- Covers a front corner of a steel pan that a serving robot carries at table height.
- Datum: the point where the rim's two outer edges would meet, at the level of its top.
- Rim: 0.8 mm sheet with its edge turned down to 3.5 below the top. The corner is rounded to about 12, and varies with the pan's maker.
- The pan's wall lies 15 in from the edge.
- Rubber trims begin 35 along each edge. They stand 3 out from the rim and 2 above it, and reach 5 in over it and 7 below its top.
- Hazards: chair backs and guests' hips at up to 0.7 m/s, soup, hot water.
- It is fitted after the pan is on the robot, and stays on it.
- The same part should serve both corners: 400 a year.

The corner is where the robot would hurt somebody. The rim is already round there, but its edge is only 3.5 mm high, so the guard, 16 mm high in all, puts an upright face of 12 mm in front of it, with a 9 mm radius in plan. Above and below this face, a 2 mm bevel at 45° runs all along the outside, because a guest's hip would meet square edges there. PETG is tough and withstands washing by hand. It softens from about 70 °C, and a restaurant dishwasher rinses at over 80 °C, so the pan with its guards must stay out of one. At 400 a year the guard is printed, solid, with its top on the bed for a clean visible face. At 45° the bevel there needs no support. The part below the slot then overhangs by 5 mm and needs support, which comes out through the slot's open side.

In plan it is an L whose legs match the trims: 3 mm outside the rim, 5 mm over it, ending 35 mm from the corner. The top is 2 mm above the rim, level with the trims. Below, it hangs to 14 mm under the rim's top.

A slot 4 mm high takes the 3.5 mm edge with 0.25 mm above and below for adhesive. It is open toward the pan, so the guard slides on diagonally. The slot's own corner has a radius of only 6 mm, so that any rounder pan corner fits. The L is symmetrical about its diagonal and serves both sides.

The part in build123d (millimetres):

```python
"""Corner guard. The rim's corner lies at the origin, the pan toward +x and +y."""

from build123d import *

PAN_EDGE = 3.5
TRIM_W = 8
TRIM_OVER = 2
TRIM_UNDER = 7
TRIM_GRIP = 5
GUARD_L = 38
GUARD_DROP = 7
GUARD_R = 9
GUARD_BEVEL = 2  # along the outside, at top and bottom, where a hip can meet it
GUARD_PLAY = 0.25
GUARD_IN = GUARD_L - TRIM_W + TRIM_GRIP

out = TRIM_W - TRIM_GRIP
with BuildPart() as guard:
    with BuildSketch(Plane.XY.offset(TRIM_OVER)):
        Polygon((-out, -out), (GUARD_IN, -out), (GUARD_IN, TRIM_GRIP), (TRIM_GRIP, TRIM_GRIP), (TRIM_GRIP, GUARD_IN), (-out, GUARD_IN), align=None)
        fillet(vertices().sort_by_distance((-out, -out))[0], GUARD_R)
        fillet(vertices().sort_by_distance((TRIM_GRIP, TRIM_GRIP))[0], 6)
    extrude(amount=-TRIM_OVER - TRIM_UNDER - GUARD_DROP)
    outside = guard.edges().filter_by(lambda e: min((e @ 0.5).X, (e @ 0.5).Y) < 0).group_by(Axis.Z)
    chamfer(outside[0] + outside[-1], GUARD_BEVEL)
    with BuildSketch(Plane.XY.offset(GUARD_PLAY)):
        with Locations((GUARD_L, GUARD_L)):
            RectangleRounded(2 * GUARD_L, 2 * GUARD_L, GUARD_R - out)  # any rounder corner fits as well
    extrude(amount=-PAN_EDGE - 2 * GUARD_PLAY, mode=Mode.SUBTRACT)

result = guard.part
```
